Two legs of a table frame, 31.75 mm square and 782 mm apart between centres, need a cross member near their tops, from which two long beams hang. Measured from the middle of the span, the beams lie at 311 and 181 mm toward the wall; they are 50.8 mm wide, touch the member's underside and have one M8 thread each in their top face. A 25.4 mm post is welded under the middle, and the legs end 53.5 mm above the underside. When someone leans on a garment board, the inner beam pulls down with 1.4 kN and the outer one pushes up with 0.9 kN. Yearly need: 80.

The member has to fit between the legs, so it is 782 − 31.75 = 750.25 mm long. I saw it from S235 tube, 31.75 mm wide to match the legs and 44.45 mm high, with a 3.175 mm wall. That stays below the legs' tops.

The beams hang from M8 screws put in from above. Each 9 mm hole has a 14.5 mm opening over it in the top wall. The screw head passes through and clamps only the lower wall, so tightening can't crush the tube.

The inner beam's hole is the weak section. Between leg and post, taken as a simple 375 mm span, the post carries 571 N. At 181 mm from it that makes 103 N m. With both holes taken off, about 3,320 mm³ remain, so the stress is 31 MPa. Paint goes on after welding.

The model, in build123d:

```python
"""Upper tie."""

from build123d import *

TUBE_WALL = 3.175
TUBE_R = 4
CLEAR = {3: 3.4, 4: 4.5, 5: 5.5, 6: 6.6, 8: 9, 10: 11}  # ISO 273
CAP_HEAD = {3: (5.5, 2.5), 4: (7, 3), 5: (8.5, 4), 6: (10, 5), 8: (13, 6)}  # head, key
PLATEN_L = 600
MID_X = PLATEN_L / 2
WALL_X, AISLE_X = -91, 691
LEG = 31.75
TIE_L = AISLE_X - WALL_X - LEG
TIE_H = 44.45
BEAM_XS = (-11, 119)
WAYS = {"+X": (0, 90, 0), "-X": (0, -90, 0), "+Y": (-90, 0, 0), "-Y": (90, 0, 0), "+Z": (0, 0, 0), "-Z": (180, 0, 0)}
DOWN = (Align.CENTER, Align.CENTER, Align.MAX)


def at(x, y, z, way="+Z", sign=1):
    """A place whose own z points that way, or against it."""
    if sign < 0:
        way = ("-" if way[0] == "+" else "+") + way[1]
    return Location((x, y, z), WAYS[way])


def drilled(d, depth, places):
    with Locations(*places):
        Cylinder(d / 2, depth, align=DOWN, mode=Mode.SUBTRACT)


def bolted(d, size, wall, places):
    """A cap screw goes in through the first wall of a tube and clamps the second."""
    drilled(CLEAR[d], size, places)
    drilled(CAP_HEAD[d][0] + 1.5, wall, places)


def tube(plane, width, height, wall, length, r=TUBE_R):
    with BuildSketch(plane) as section:
        RectangleRounded(width, height, r)
        RectangleRounded(width - 2 * wall, height - 2 * wall, r - wall, mode=Mode.SUBTRACT)
    extrude(section.sketch, length)


with BuildPart() as tie:
    tube(Plane.YZ.offset(-TIE_L / 2), LEG, TIE_H, TUBE_WALL, TIE_L)
    bolted(8, TIE_H, TUBE_WALL, [at(x - MID_X, 0, TIE_H / 2) for x in BEAM_XS])

result = tie.part
```
